Job: the pivot of a belt tensioner under the deck of a rotary mower. A sprung arm swings on it and presses a pulley against the belt.

Heights are from the arm's underside, upward.
- The deck's underside is at +19 mm; the pivot hangs from it.
- The arm is 8 mm thick. Its bronze bush has a 16.2 mm bore and reaches from -15.8 to +8.2 mm.
- A washer, 25 mm outside, and an M10 screw hold the arm from below. The arm must stay free to turn when the screw is tight.
- The spring pulls with 220 N at the arm's height. The belt pushes back with 195 N, up to 27 mm below the arm.
- Motion: 14° of swing, with constant small movement from the belt.
- The belt case is closed but dusty.
- 300 a year.

The pin must carry a small bending load and let the screw clamp without pinching the bush. I turn it in S235, which welds readily to the deck.

The journal is 16.1 mm in diameter and 24.4 mm long. The bush is 24 mm long, so the washer seats on the pin's end and leaves the arm 0.4 mm of play.

Above the journal is a 32 mm base, 10.6 mm thick. It fills the height up to the deck, gives the bush a shoulder and has a long edge for the weld.

The M10 thread is 24 mm deep. Round that hole, the journal has a section modulus of 349 mm³. The worst moment is about 195 x 35.4 + 220 x 4.4 = 7.9 N m, which gives 23 MPa. The journal is masked before powder coating, because paint would use up the bush's clearance.

The part in FreeCAD (millimetres):

```python
"""Tension pin. Welded under the deck; z = 0 is the arm's underside."""

import FreeCAD as App
import Part
from FreeCAD import Vector

TUBE = 50
RAIL_Y = 545
RAIL_OUT = RAIL_Y + TUBE / 2
CRANK_Y = 586
CRANK_T = 8
PIVOT_D = 16
DECK_Z = 232
DECK_T = 3
DECK_UNDER = DECK_Z - DECK_T
ARM_Z = 210
TENSION_PIN_BASE = 32


def peg(diameter, start, end):
    """A cylinder from one point to another."""
    way = Vector(*end) - Vector(*start)
    return Part.makeCylinder(diameter / 2, way.Length, Vector(*start), way)


END_THREAD, END_DRILL = 24, 30  # the M10 hole in a shaft's end: thread, drilled depth


def end_thread(shape, z, way):
    shape = shape.cut(peg(10, (0, 0, z), (0, 0, z + way * END_THREAD)))
    return shape.cut(peg(8.5, (0, 0, z), (0, 0, z + way * END_DRILL)))


ARM_PIN_LOW = RAIL_OUT - CRANK_Y  # the journal's lower end, 0.2 below the bush

r, base, low, shoulder, top = PIVOT_D / 2 + 0.05, TENSION_PIN_BASE / 2, ARM_PIN_LOW, CRANK_T + 0.4, DECK_UNDER - ARM_Z
piece = Part.makeCone(r - 0.5, r, 0.5, Vector(0, 0, low)).multiFuse([
    peg(2 * r, (0, 0, low + 0.5), (0, 0, shoulder)),
    peg(2 * base, (0, 0, shoulder), (0, 0, top)),
]).removeSplitter()
piece = end_thread(piece, low, 1)

result = piece
Part.show(result)
```
